An upright plate has to stop at a set place on an 18 mm square carbon tube, the lower arm of a quadcopter. The plate has an 18.3 mm square hole, and its inboard face must come to rest 124 mm inboard of the rotor axis. Design the stop. It is fixed before the plate arrives, must not weaken the tube, and takes up to 50 N along the arm when a propeller guard is pushed inward. Dry outdoor use; 48 a year.

A pin or screw would need a hole in the carbon, so the stop is a ring bonded round the tube with epoxy. It is sintered from PA12.

The bore is 18.3 mm square, which leaves 0.15 mm for glue on each side. The outside is 23 mm square with 3 mm corners. That makes a 2.35 mm wall, of which 1.75 mm bears on the plate as a shoulder on all four sides.

A length of 8 mm gives over 500 mm² of bond. At 50 N the glue sees about 0.1 MPa. The length does not keep the ring square by itself: in the glue gap it can tilt by about 2°, or nearly 0.9 mm across its face. So two waxed, square-ended blocks are clamped to adjacent sides of the tube, with their ends at the 124 mm mark, and the ring is held against them until the epoxy has set.

The bore has a 0.6 mm chamfer at the face that meets the plate. Squeezed-out glue can collect there instead of holding the plate off its seat.

The model, in CadQuery:

```python
"""Arm collar. Bonded on the lower arm, it is the shoulder on which the upright plate stops.

The tube runs along X. The origin is on its axis, in the face that meets the plate; the rotor axis is 124 mm away toward +X.
"""

import cadquery as cq

TUBE = 18
SOCKET = TUBE + 0.3  # a sliding fit, or a bond line all round
SLEEVE, LEAD_IN = 23, 0.6  # outside of a printed socket, and the chamfer in its mouth
ARM_COLLAR = 8


def tube_room(mouth, depth):
    """What a socket leaves free for its tube, behind the plane of its mouth."""
    room = cq.Workplane(mouth).rect(SOCKET, SOCKET).extrude(-depth)
    lead_in = (
        cq.Workplane(mouth)
        .workplane(offset=-LEAD_IN)
        .rect(SOCKET, SOCKET)
        .workplane(offset=LEAD_IN)
        .rect(SOCKET + 2 * LEAD_IN, SOCKET + 2 * LEAD_IN)
        .loft()
    )
    return room.union(lead_in)


collar = (
    cq.Workplane("YZ")
    .rect(SLEEVE, SLEEVE)
    .extrude(-ARM_COLLAR)
    .edges("|X")
    .fillet(3)
    .cut(tube_room("YZ", ARM_COLLAR))
)

result = collar
```
